A small servo drives the forearm's roll axis through a toothed belt. It needs a mount that also tensions the belt.

Datum: the roll axis, level with the ends of three M5 tapped posts; x left, y up, z toward the belt. The posts are at (42, 57), (70, 61) and (52, −27). The motor has a 60 mm square flange, a 50 mm pilot and four M4 holes on a 70 circle, and is screwed on from its own side, shaft toward +z. Its centre is nominally at (67.3, 16.8) and must shift 2 mm either way along the line to the datum. The belt runs at z 14.5 and pulls with up to 200 N.

A 62 mm pulley turns on the axis from z +1. A cable bundle, at most 12 mm thick, comes through it with its centre 2 mm below the axis, and must be tied at z −15. Hexagon posts, 8 mm, pass at (−34, 30), (24, 64) and (28, −29). The housing's wall is at x 105. Yearly need: 400.

The mount is flat work apart from the cable tie, so it is 4 mm S235, laser cut with one bend. It lies on the posts with its front at z 0 and clears the pulley by 1 mm.

The motor's M4 screws go into threads in the plate, which gives them nearly six turns. Its pilot sits in a 50.3 mm hole. The three post holes are slots, 5.5 wide with 2 mm of travel each way, all pointing along the line of centres at 14°. Sliding the whole plate tensions the belt.

The outline stays open round the axis for the cables, and is notched below for the post at (28, −29). A 14 mm wide tongue is bent back 22 mm behind the plate. Its upper face lies 8 mm under the axis, so a 12 mm bundle tied to it runs where it should. Tumbled and zinc plated.

CAD program (build123d, mm):

```python
"""J4 motor plate. Here z = 0 is its rear face, on which the motor sits; the brief's datum, level with the ends of the posts, is at z = 4."""

import math
from typing import NamedTuple
from build123d import *

WAYS = {"+X": (1, 0, 0), "-X": (-1, 0, 0), "+Y": (0, 1, 0), "-Y": (0, -1, 0), "+Z": (0, 0, 1), "-Z": (0, 0, -1)}


def on(way, at=(0, 0, 0)):
    """The plane through a point that looks along an axis."""
    return Plane(at, x_dir=(0, 1, 0) if way[1] == "X" else (1, 0, 0), z_dir=WAYS[way])


def polar(radius, degrees):
    return radius * math.cos(math.radians(degrees)), radius * math.sin(math.radians(degrees))


def circle_of(way, at, d, count, first=0):
    """Points on a bolt circle: a number of them evenly spaced, or one at each angle of a list."""
    angles = [first + 360 * k / count for k in range(count)] if isinstance(count, int) else count
    return [tuple(on(way, at).from_local_coords(polar(d / 2, a))) for a in angles]


def belt_centres(pitch, length, small, large):
    """Centre distance of two pulleys under a stock belt."""
    free = length - pitch * (small + large) / 2
    return (free + math.sqrt(free**2 - 2 * (pitch * (large - small) / math.pi) ** 2)) / 4


class Screws(NamedTuple):
    """A screw pattern. The spots lie on the tapped face, and the heads stand grip above it, toward way."""
    way: str
    spots: list
    size: int
    grip: float
    length: int
    through: float = 0  # the wall, where it is tapped right through
    fine: float = 0  # the pitch, if not coarse

    @property
    def pitch(self):
        return self.fine or PITCH[self.size]

    @property
    def thread(self):
        return self.through or math.ceil(self.length - self.grip + 1.5 * self.pitch)

    @property
    def drilled(self):
        return self.thread + (0 if self.through else 2 * self.pitch)

    def places(self, link=Location(), rise=None):
        return [link * on(self.way, p).location * Pos(0, 0, self.grip if rise is None else rise) for p in self.spots]


class Servo(NamedTuple):
    """An AC servo motor with holding brake and absolute encoder."""
    flange: int
    plate: int
    pilot: int
    lip: float
    circle: int
    screw: int
    shaft: int
    reach: int
    stack: int
    cap: int
    length: int


PITCH = {3: 0.5, 4: 0.7, 5: 0.8, 6: 1, 8: 1.25, 10: 1.5}
OFFSET = 130
SERVO_60 = Servo(60, 6, 50, 3, 70, 4, 14, 30, 56, 58, 112)
ELBOW_REAR = 56
J4_BELT = 290
J4_SPAN = belt_centres(5, J4_BELT, 24, 36)
J4_LEAN = 14
J4_SHEET = 4
J4_POST = 35
TONGUE = (7, -16, 22)
J4_MOTOR_AT = (ELBOW_REAR - J4_POST - J4_SHEET, polar(J4_SPAN, J4_LEAN)[0], OFFSET + polar(J4_SPAN, J4_LEAN)[1])
J4_PLATE_PLACE = on("+X", (J4_MOTOR_AT[0], 0, OFFSET)).location
J4_MOTOR_SCREWS = Screws("-X", circle_of("-X", J4_MOTOR_AT, SERVO_60.circle, 4, 45), 4, SERVO_60.plate, 10, J4_SHEET)
J4_POSTS = Screws("-X", [(ELBOW_REAR, y, z) for y, z in ((42, 187), (70, 191), (52, 103))], 5, 0, 7)
J4_PLATE_SCREWS = Screws("-X", [(ELBOW_REAR - J4_POST, y, z) for _, y, z in J4_POSTS.spots], 5, J4_SHEET, 10)


def outline(points):
    """A sketch through (x, y) corners; a third number rounds that corner."""
    with BuildSketch(mode=Mode.PRIVATE) as sketch:
        Polygon(*[p[:2] for p in points], align=None)
        for x, y, radius in (p for p in points if len(p) == 3):
            fillet(sketch.vertices().sort_by_distance((x, y, 0))[0], radius)
    return sketch.sketch


def hull(a, ra, b, rb):
    """The sketch round two circles."""
    a, b = Vector(a), Vector(b)
    along = (b - a).normalized()
    left, right = (along.rotate(Axis.Z, s * math.degrees(math.acos((ra - rb) / (b - a).length))) for s in (1, -1))
    return Face(Wire([Edge.make_three_point_arc(a + left * ra, a - along * ra, a + right * ra), Edge.make_line(a + right * ra, b + right * rb),
                      Edge.make_three_point_arc(b + right * rb, b + along * rb, b + left * rb), Edge.make_line(b + left * rb, a + left * ra)]))


def prism(sketch, z0, z1, plane=Plane.XY, mode=Mode.ADD):
    extrude(plane.offset(z0) * sketch, z1 - z0, dir=plane.z_dir, mode=mode)


def turned(profile, plane=Plane.XY, mode=Mode.ADD):
    """Revolves (radius, height) corners about the plane's normal."""
    revolve(plane.location * Plane.XZ.location * outline(profile), Axis(plane.origin, plane.z_dir), mode=mode)


def rods(places, profile, mode=Mode.ADD):
    """A solid of revolution at each place; the profile is closed along its axis."""
    with BuildPart(mode=Mode.PRIVATE) as rod:
        turned([(0, profile[0][1]), *(p for p in profile if p[0]), (0, profile[-1][1])])
    add([place * rod.part for place in places], mode=mode)


def holes(places, d, z0, z1):
    rods(places, [(d / 2, z0), (d / 2, z1)], Mode.SUBTRACT)


def tapped(*patterns, within=Location()):
    for s in patterns:
        core = (s.size - s.pitch) / 2
        point = [] if s.through else [(0, -s.drilled - 0.36 * core), (core, -s.drilled), (core, -s.thread)]
        rods(s.places(within.inverse(), 0), [*point, (s.size / 2, -s.thread), (s.size / 2, 0.5)], Mode.SUBTRACT)


def cut_outs(sketch, places, thickness):
    for place in places:
        prism(Pos(place.position.X, place.position.Y) * sketch, 0, thickness, mode=Mode.SUBTRACT)


t, (half, root, long) = J4_SHEET, TONGUE
with BuildPart() as plate:
    into = J4_PLATE_PLACE.inverse()
    prism(outline([(-half, root), (-half, -28, 3), (16, -28, 3), (20, -22, 3), (40, -22, 3), (42, -35, 5), (62, -35, 5), (72, -15, 5), (98, -15, 8), (98, 46, 8), (78, 69, 6),
                   (33, 65, 5), (33, 0, 5), (14, root, 3), (half, root)]), 0, t)
    holes([into * on("+X", J4_MOTOR_AT).location], SERVO_60.pilot + 0.3, 0, t)
    cut_outs(hull(polar(-2, J4_LEAN), 2.75, polar(2, J4_LEAN), 2.75), J4_PLATE_SCREWS.places(into), t)  # slots to tension the belt
    tapped(J4_MOTOR_SCREWS, within=J4_PLATE_PLACE)
    tongue = [(root - 1, 0), (root + t, 0, t), (root + t, -long), (root + 2 * t, -long), (root + 2 * t, t, 2 * t), (root - 1, t)]
    prism(outline(tongue), -half, half, Plane.YZ)  # holds the wrist cables on the J4 axis

result = plate.part
```
